Fifty of these are needed a year, one at each end of a robot's battery of sixteen upright cells, to space the cells and keep pressure off the copper that joins them. Each cell is 32.3 mm across, with a 14 mm button 1.2 mm high at its plus end; from the pack's middle they stand at ±17 and ±51 both ways, and rows at x −51 and 17 show their buttons here, the other two their flat ends. Copper strips 22 wide and 0.5 thick run along each row and are welded from outside, with 12 mm cross-pieces at y 0 and ±34 where sense wires start between the cells; a flat cover is pressed on top, and the tray around the pack is 141 mm wide inside.

Strips must lie flat on buttons and can ends alike, though a button stands 1.2 mm above its can. I make the pockets in the button rows 1.2 mm shallower, so all contacts end in one plane. Turned over, the same piece fits the other end of the pack.

Sixteen pockets at two depths, with channels on the far side, suit sintered PA12, which also insulates. Pockets are 32.9 mm for the 32.3 mm cells, leaving 1.1 mm webs at the 34 mm spacing. The block is 140 mm square and 10 high.

The channels, 22.6 and 12.6 mm wide, are 1.5 deep. The 0.5 mm copper therefore lies 1 mm below the lips, and the cover presses on plastic. Buttons show through 18 mm holes; nine 11 mm holes let sense wires through to the cross-pieces.

The part in CadQuery (millimetres):

```python
"""Cell holder. The strips lie in its channels, flat on can bottoms and buttons alike: the rows that show their buttons have shallower pockets. Drawn as it lies at the pack's lower end: its outer face, with the channels, is z = 0, and the cells stand in it from above."""

import cadquery as cq

BATTERY_CELL_D = 32.3
CELL_PITCH = 34
CELL_BOSS = 1.2
CELL_ROWS = [(k - 1.5) * CELL_PITCH for k in range(4)]
HOLDER_W, HOLDER_H, HOLDER_LIP = 140, 10, 1.5
BUS_W = 22
BUS_PLAY = 0.6
RUNGS, RUNG_W = [k * CELL_PITCH for k in (-1, 0, 1)], 12  # between the rows of cells

buttons, bottoms = ([(x, y) for x in CELL_ROWS[k::2] for y in CELL_ROWS] for k in (0, 1))

holder = (
    cq.Workplane("XY")
    .tag("outer")
    .box(HOLDER_W, HOLDER_W, HOLDER_H, centered=(True, True, False))
    .edges("|Z")
    .fillet(HOLDER_W / 2 - CELL_ROWS[-1])
    .faces(">Z")
    .workplane()
    .tag("top")
    .pushPoints(bottoms)
    .hole(BATTERY_CELL_D + 0.6, HOLDER_H - HOLDER_LIP)
    .workplaneFromTagged("top")
    .pushPoints(buttons)
    .hole(BATTERY_CELL_D + 0.6, HOLDER_H - HOLDER_LIP - CELL_BOSS)
    .workplaneFromTagged("top")
    .pushPoints(buttons)
    .hole(18)
    .workplaneFromTagged("top")
    .pushPoints([(x, y) for x in RUNGS for y in RUNGS])
    .hole(11)
    .workplaneFromTagged("outer")
    .pushPoints([(x, 0) for x in CELL_ROWS])
    .rect(BUS_W + BUS_PLAY, HOLDER_W)
    .cutBlind(HOLDER_LIP)
    .workplaneFromTagged("outer")
    .pushPoints([(0, y) for y in RUNGS])
    .rect(3 * CELL_PITCH, RUNG_W + BUS_PLAY)
    .cutBlind(HOLDER_LIP)
)

result = holder
```
